Lenses in two places of a small telescope need holding against their shoulders, and I want one part number for both: two per product, 12,000 a year.

Both seats have an M19 × 0.5 female thread, 4.1 mm deep and open at one end. The glass presents a convex face, 18.44 mm across, whose central 16.5 mm must stay clear. From the contact circle at 16.5 mm diameter to the open end there is 3.08 mm in one place and 3.54 mm in the other. Nothing may stand out, because a prism holder sits 0.2 mm beyond the first.

The part goes in from the open end and is locked with lacquer. It must be possible to tighten it gently, without touching the glass. Light grazes its bore, and temperatures run from −10 to +40 °C.

A threaded ring suits both seats if it is made for the shorter one. At 3 mm long it stays 0.08 mm inside the first seat and 0.54 mm inside the second, and all of its length is thread.

The bore is 16.5 mm, exactly the clear aperture, so the ring's inner edge bears on the convex glass at the edge of the view. That leaves 1.25 mm of wall out to the M19 thread.

Two notches across the outer face, 1 mm wide and 0.5 mm deep, take a spanner and keep the tool off the lens. The leading edge has a 0.2 mm chamfer to start the fine thread.

I turn it from 6061-T6 aluminium: threaded on the tube, parted off and notched. Black anodising absorbs most of the light that strikes the bore steeply, but at a grazing angle a smooth black bore still shines, and some glare can reach the edge of the view. A matt etch before anodising scatters and weakens it.

The model, in FreeCAD:

```python
"""Retainer."""

import FreeCAD as App
import Part
from FreeCAD import Vector

LENS_CLEAR_D = 16.5
EDGE = 0.2
NOTCH_W, NOTCH_DEPTH = 1, 0.5  # for a spanner
RETAINER_D = 19
RETAINER_L = 3

retainer = Part.makeCylinder(RETAINER_D / 2, RETAINER_L)
bottom_edges = [e for e in retainer.Edges if e.BoundBox.ZMax < RETAINER_L / 2]
retainer = retainer.makeChamfer(EDGE, bottom_edges)
retainer = retainer.cut(Part.makeCylinder(LENS_CLEAR_D / 2, RETAINER_L))

spanner_notches = Part.makeBox(
    2 * RETAINER_D,
    NOTCH_W,
    NOTCH_DEPTH,
    Vector(-RETAINER_D, -NOTCH_W / 2, RETAINER_L - NOTCH_DEPTH),
)

result = retainer.cut(spanner_notches)
Part.show(result)
```
